A trap in the pump line of a deposition tool catches leftover precursor, and is taken out for cleaning. It is a drum 100 mm in diameter with a flat cap at each end. Design the connection for each cap, one part for both ends: 40 a year.

Take the cap's inner face as datum and measure outward. The cap is 3 mm thick, with a central hole of 42.2 mm. The outer end must be a KF40 flange to ISO 2861: 55 mm outside, recess 41.2 by 2.5, back at 15 degrees. The line's clear bore is 38 mm.

A bolted clamp, 16 mm wide in all, closes round each flange joint and reaches 6 mm behind our flange's face. At the inlet its screws are reached beside the drum. At the outlet the cabinet's rear panel comes between: its outer face is at 14 mm, its hole is 48 mm, and the clamp goes on behind the cabinet. The panel is parted across the middle of this hole and its lower part comes off, so the flange needn't pass through the hole. The line is under vacuum.

Flange and hole settle the diameters, so what remains is the length and how to make it. I turn flange and tube in one piece from 316L bar. A flange welded to a length of tube would add a vacuum joint to leak-test at each end, and at 40 a year the extra turning is cheap.

The tube is 42 mm outside and 38 inside. It passes through the cap and ends flush with its inner face, so no rim stands up inside the drum. It is welded to the cap, and its 2 mm wall is close to the cap's 3 mm, which helps both to melt evenly. Vacuum loads it very little: 0.1 × 21 / 2 = 1 MPa.

The length is 45 mm. At the outlet this puts the flange's face 31 mm behind the panel, with 25 mm left between panel and clamp. At the inlet, 36 mm stay free between clamp and cap for the key. The same part therefore serves both ends.

The part in CadQuery (millimetres):

```python
"""Trap end. The flange's face is at z = 0 and looks up; the cap's inner face, the datum, is at z = -45."""

import math
import cadquery as cq

PUMP_BORE = 38
KF = {16: (30, 17.2, 19, 16), 40: (55, 41.2, 42, PUMP_BORE)}  # ISO 2861: flange, recess, tube, bore
KF_RIM = 3
TRAP_END_L = 45


def kf_port(size, length):
    """A flange that looks along the z axis, on a tube of that length."""
    flange, recess, tube, inside = KF[size]
    root = KF_RIM + (flange - tube) / 2 * math.tan(math.radians(15))
    return (
        cq.Workplane("XZ")
        .polyline([
            (inside / 2, -2.5),
            (recess / 2, -2.5),
            (recess / 2, 0),
            (flange / 2, 0),
            (flange / 2, -KF_RIM),
            (tube / 2, -root),
            (tube / 2, -length),
            (inside / 2, -length),
        ])
        .close()
        .revolve(360, (0, 0), (0, 1))
        .edges(cq.selectors.NearestToPointSelector((0, 0, -root)))
        .fillet(2)
    )


result = kf_port(40, TRAP_END_L)
```
